Twelve paint and air hoses pass a robot's turret, and a bracket has to hold their clamp out in front of it. The turret has a vertical pad with two M8 threads, level and 100 mm apart. Datum: the front thread, on the pad's face. The pad ends 25 mm in front of it; beyond that the turret's wall lies 3 mm behind the pad's plane.

The clamp bolts to a vertical face square to the pad, 400 mm in front of the datum, and stands 16.5 mm off it to the hoses' middle. Its centre is 28 mm out from the pad and 14 mm below the threads. Its two M6 screws are 30 mm either side of centre and 22 mm above and below; the lower is nearer the turret. Allow a 100 N pull any way. Paint and thinner. 400 a year.

Stainless sheet needs no paint, which thinner would lift. I use 3.04 mm, laser-cut and bent twice: a long shelf, a leg down along the pad and a tab down at the front for the clamp.

The overhang decides the shape. At the pad's edge 100 N acts at 391 mm, or 39 N m. A flat strip about 61 mm wide would see over 400 MPa there, beyond the steel's yield. So the leg, 42 mm deep, runs on under the shelf almost to the tab and stiffens it like an angle; the stress falls to about 30 MPa.

The leg stops 25 mm short of the tab's bend, and its lower corner is cut off, to leave room for the press tool. Across that short flat piece the worst pull bends the sheet to about 72 MPa. The tab is 84 × 80 mm, enough for the slanted clamp screws. Faces and edges are brushed.

The model, in build123d:

```python
"""Turret bracket.

The origin is on the turret's upright axis, level with the shelf's underside. x points out of the pad, -y to the front, z up;
the datum, the front thread on the pad's face, is at (234, 25, -28).
"""

from collections import namedtuple
from build123d import *

PLATE_T = 6.35
BRACKET_T = 3.04
Sheet = namedtuple("Sheet", "t r")  # thickness, inner bend radius
SHELF_SHEET = Sheet(BRACKET_T, 4)
CLEARANCE = {3: 3.4, 4: 4.5, 5: 5.5, 6: 6.6, 8: 9, 10: 11, 12: 13.5, 16: 17.5, 20: 22}
SHELF_Z, SHELF_W, SHELF_PAD, SHELF_FAR, SHELF_LEG, SHELF_TAB = -222, 58, 234, 150, 42, (84, 80)
SHELF_BOLTS = (25, 125)
ARM_FACE = 317
CLAMP_WINDOW = (49, 15.4)
CLAMP_FLOOR = 8.8
CLAMP_BOLTS = 74
CLAMP_UNDER = CLAMP_WINDOW[1] / 2 + CLAMP_FLOOR
STAND_H = 68
HOSE_PLANE = ARM_FACE + PLATE_T + STAND_H
TURRET_CLAMP, TURRET_CLAMP_ANGLE = (262, -264), 126
SHELF_FACE = Pos(0, 0, SHELF_Z - SHELF_LEG + 14) * Location(Plane.YZ.offset(SHELF_PAD))
DOWN = (Align.CENTER, Align.CENTER, Align.MAX)
CUT = Mode.SUBTRACT


def lift(z):
    return Pos(0, 0, z)


def turn(angle):
    return Rot(0, 0, angle)


def both_sides(points, z=0):
    return [Pos(x, side * y, z) for x, y in points for side in ((1, -1) if y else (1,))]


def on(place, places, z=0):
    return [place * p * lift(z) for p in places]


CLAMP_HOLES = both_sides([(0, CLAMP_BOLTS / 2)])
TURRET_CLAMP_PLACE = Location(Plane.XZ.offset(HOSE_PLANE)) * Pos(*TURRET_CLAMP) * turn(TURRET_CLAMP_ANGLE)


def rounded(*corners):
    """A polygon of (x, y, corner radius)."""
    with BuildSketch() as outline:
        Polygon(*[corner[:2] for corner in corners], align=None)
        for x, y, radius in corners:
            if radius:
                fillet(outline.vertices().sort_by_distance((x, y, 0))[0], radius)
    return outline.sketch


def drill(places, d, depth, above=0):
    with Locations(*[p * lift(above) for p in places]):
        Cylinder(d / 2, depth + above, align=DOWN, mode=CUT)


Flange = namedtuple("Flange", "place width drop holes size mitre", defaults=[0])  # bent down at place's y axis; holes are (y, depth under the sheet)
SHELF_EDGE, SHELF_END = SHELF_PAD + sum(SHELF_SHEET), CLAMP_UNDER + sum(SHELF_SHEET) - HOSE_PLANE
LEG_END = SHELF_END + 25  # the leg runs on under the shelf as its rib
LEG_MIDDLE = (SHELF_FAR + LEG_END) / 2
SHELF_TAB_X = (TURRET_CLAMP[0] - SHELF_TAB[0] / 2, TURRET_CLAMP[0] + SHELF_TAB[0] / 2)
SHELF_PLAN = ((SHELF_EDGE, SHELF_FAR, 0), (SHELF_EDGE, LEG_END, 0), (SHELF_EDGE + 4, LEG_END, 2), (SHELF_EDGE + 4, LEG_END - 5, 2), (SHELF_TAB_X[0], LEG_END - 5, 8), (SHELF_TAB_X[0], SHELF_END, 0),
              (SHELF_TAB_X[1], SHELF_END, 0), (SHELF_PAD + SHELF_W, SHELF_FAR, 3))
SHELF_FLANGES = (
    Flange(Pos(SHELF_EDGE, LEG_MIDDLE) * turn(180), SHELF_FAR - LEG_END, SHELF_LEG, [(LEG_MIDDLE - y, SHELF_Z - SHELF_FACE.position.Z) for y in SHELF_BOLTS], 8, 24),
    Flange(Pos(TURRET_CLAMP[0], SHELF_END) * turn(-90), *SHELF_TAB, [(p.position.X - TURRET_CLAMP[0], SHELF_Z - p.position.Z) for p in on(TURRET_CLAMP_PLACE, CLAMP_HOLES)], 6),
)
sheet = SHELF_SHEET
plan = SHELF_PLAN
flanges = SHELF_FLANGES
holes = ()

t, r = sheet
with BuildPart() as bracket:
    extrude(rounded(*plan), t)
    for f in flanges:
        with BuildSketch(Plane(f.place * Location(Plane.XZ))):
            with BuildLine():
                RadiusArc((0, t), (r + t, -r), r + t)
                Polyline((r + t, -r), (r + t, -f.drop), (r, -f.drop), (r, -r))
                RadiusArc((0, 0), (r, -r), r)
                Line((0, 0), (0, t))
            make_face()
        extrude(amount=f.width / 2, both=True)
        if f.mitre:  # clears the punch at the next bend
            with BuildSketch(Plane(f.place * Pos(r, f.width / 2, -f.drop) * Rot(0, 90, 0))):
                RegularPolygon(f.mitre, 4)
            extrude(amount=t, mode=CUT)
        drill([f.place * Pos(r + t, y, -depth) * Rot(0, 90, 0) for y, depth in f.holes], CLEARANCE[f.size], t)
    if holes:
        drill(on(lift(t), holes), CLEARANCE[8], t)

result = bracket.part
```
